This wall closes the front of a steel instrument case and keeps liquid in front away from the electronics. Datum: bench, middle of the front; x right, y back, z up.

The case is 308 wide inside, floor at z 7, lid at z 136.5. Floor and lid end at y 75 right of x -65, and at y 64 left of x -76, with a slant between. Follow that edge. Fix the wall through 3.4 holes in the case's sides at y 86, z 62 and 104, with M3 screws from outside; nobody can reach behind it. It also stops a foam block at y 76.2 that holds 3 kg of optics.

It must let through:
- a cell plate 55 x 80, centred at x -28, z 78, with a gutter below it down to z 25;
- a push rod, 6 wide and up to z 12.7, at x -138.5;
- a cable grommet for an 8 hole at x 79, z 24;
- two 2.9 screws at x 73.5 and 84.5, z 33;
- a 3 mm LED at x 143.5, z 133.5.

1,500 a year.

A wall full of openings, with a slanting step, is a job for laser and brake. I take 1 mm stainless 430: it stands solvent drips without paint and joins the case electrically.

The sheet follows the step and turns back at both ends in flanges that reach y 93. Bends have an inside radius of 1 mm. Since nobody can get behind the wall, each flange carries two clinched M3 nuts, in 4.2 mm holes at y 86. The wall runs from z 8 to z 136.4, so it clears the floor by 1 mm and the lid by 0.1 mm.

The cell and its gutter share one opening, 70 x 98 mm with 2 mm corners, from z 22 to 120. That leaves 2 mm above the plate and 3 mm under the gutter. The rod gets a notch 7 mm wide, open at the bottom edge and up to z 13. The LED's 3.1 mm hole leaves 1.35 mm of metal to the upper edge, still more than the sheet's thickness. The rear face is at y 76, 0.2 mm from the foam.

The model, in build123d:

```python
"""Front wall."""

from build123d import *

WIDTH = 345
HEIGHT = 140
HALF = WIDTH / 2
WALL = 2.5
STATUS_X = 143.5
STATUS_Z = 133.5
BUTTON_X = -138.5
ROD_W = 5
STEM_Z = 10
HOOD_X = 79
HOOD_SCREWS = ((73.5, 33), (84.5, 33))
GROMMET_Z = 24
SHEET, CASE_X, CASE_Y, CASE_Z = 1, 155, (75, 427), (6, HEIGHT - WALL)
FLOOR = CASE_Z[0] + SHEET
STEP_X, STEP_Y, BAY_X, BAY_Z = (-76, -65), 64, (-58, 12), (22, 120)
FLANGE_Y = 93
CLINCH_D = 4.2
WALL_SCREWS = ((86, 62), (86, 104))


def about(middle, size):
    return middle - size / 2, middle + size / 2


CUT = Mode.SUBTRACT


def level(z):
    return Plane.XY.offset(z)


def front(y):
    """Sketch plane in x and z; depths count toward the viewer."""
    return Plane.XZ.offset(-y)


def side(x):
    return Plane.YZ.offset(x)


def outline(points, r=0):
    with BuildSketch() as sketch:
        Polygon(*points, align=None)
        if r:
            fillet(sketch.vertices(), r)
    return sketch.sketch


def rect(u, v, r=0):
    (u0, u1), (v0, v1) = sorted(u), sorted(v)
    return outline([(u0, v0), (u1, v0), (u1, v1), (u0, v1)], r)


def discs(d, *points):
    with BuildSketch() as sketch:
        with Locations(*(points or [(0, 0)])):
            Circle(d / 2)
    return sketch.sketch


def prism(sketch, plane, depth, draft=0):
    """A sketch extruded from a plane, narrowing by the draft."""
    with BuildPart() as solid:
        extrude(sketch, abs(depth), dir=(0, 0, 1), taper=draft)
        if depth < 0:
            mirror(about=Plane.XY, mode=Mode.REPLACE)
    return plane.location * solid.part


def folded(points, plane, length):
    """Sheet along a middle line, with an inside radius of one thickness."""
    with BuildSketch() as section:
        with BuildLine():
            FilletPolyline(*points, radius=1.5 * SHEET)
        trace(line_width=SHEET)
    return prism(section.sketch, plane, length)


x, near, far = CASE_X - 1.5 * SHEET, STEP_Y + SHEET / 2, CASE_Y[0] + SHEET / 2
with BuildPart() as wall:
    add(folded([(-x, FLANGE_Y), (-x, near), (STEP_X[0], near), (STEP_X[1], far), (x, far), (x, FLANGE_Y)], level(FLOOR + 1), CASE_Z[1] - FLOOR - 2.1))
    with BuildSketch(front(CASE_Y[0] + SHEET)):
        add(rect(BAY_X, BAY_Z, 2))
        add(rect(about(BUTTON_X, ROD_W + 2), (0, STEM_Z + 3)))  # passes the push rod
        add([discs(3.2, *HOOD_SCREWS), discs(8, (HOOD_X, GROMMET_Z)), discs(3.1, (STATUS_X, STATUS_Z))])
    extrude(amount=CASE_Y[0] + SHEET - STEP_Y, mode=CUT)
    add(prism(discs(CLINCH_D, *WALL_SCREWS), side(-HALF), WIDTH), mode=CUT)

result = wall.part
```
